- Ties the foot of an air tank to concrete. Four are spaced evenly round a steel skirt of 762 mm outside diameter; 2,000 a year.
- Sits against the skirt's outside, with its underside level with the skirt's lower edge.
- Takes one 5/8 in (15.9 mm) anchor, drilled after the tank is set down, so the hole in the concrete may be a few millimetres out.
- A washer and a socket must fit over the anchor.
- Worst load: 2.1 kN upward on one clip, when the empty tank is pushed sideways.
- Nothing may reach more than 150 mm out from the skirt.

An angle does the job: one leg welded to the skirt, one on the floor. I laser cut it from 9.53 mm mild steel S235 and bend it once, with both legs 101.6 mm long and 88.9 mm wide.

The anchor is 68 mm from the skirt's face. That leaves room for a socket and keeps the slot 32 mm clear of the bend, so bending doesn't pull it out of shape. The lever to the upright leg is 58.5 mm, and the stress there is 2,100 × 58.5 / (88.9 × 9.53² / 6) = 91 MPa, against a yield of 235 MPa.

The slot is 17.5 x 27 mm with its length pointing outward. The anchor can be about 5.5 mm out either way along it and 0.8 mm across.

The flat leg touches the round skirt at its middle and stands 2.6 mm off at its edges, a gap the fillet weld bridges.

CAD program (build123d, mm):

```python
"""Anchor clip."""

from build123d import *

IN = 25.4
CLIP_LEG, CLIP_W, CLIP_T, CLIP_BEND = 4 * IN, 3.5 * IN, 9.53, 12.7  # four clips, fillet welded across 2.6 of gap at their edges
SLOT_W, SLOT_L, SLOT_AT = 17.5, 27, 68  # 11/16 x 1 1/16 in, for 5/8 in anchors

with BuildPart() as clip:
    with BuildSketch(Plane.XZ):
        with BuildLine():
            FilletPolyline((0, CLIP_LEG), (0, 0), (CLIP_LEG, 0), radius=CLIP_BEND + CLIP_T)
            FilletPolyline((CLIP_T, CLIP_LEG), (CLIP_T, CLIP_T), (CLIP_LEG, CLIP_T), radius=CLIP_BEND)
            Line((0, CLIP_LEG), (CLIP_T, CLIP_LEG))
            Line((CLIP_LEG, 0), (CLIP_LEG, CLIP_T))
        make_face()
    extrude(amount=CLIP_W / 2, both=True)
    with BuildSketch(), Locations((SLOT_AT, 0)):
        SlotOverall(SLOT_L, SLOT_W)
    extrude(amount=CLIP_T, mode=Mode.SUBTRACT)

result = clip.part
```
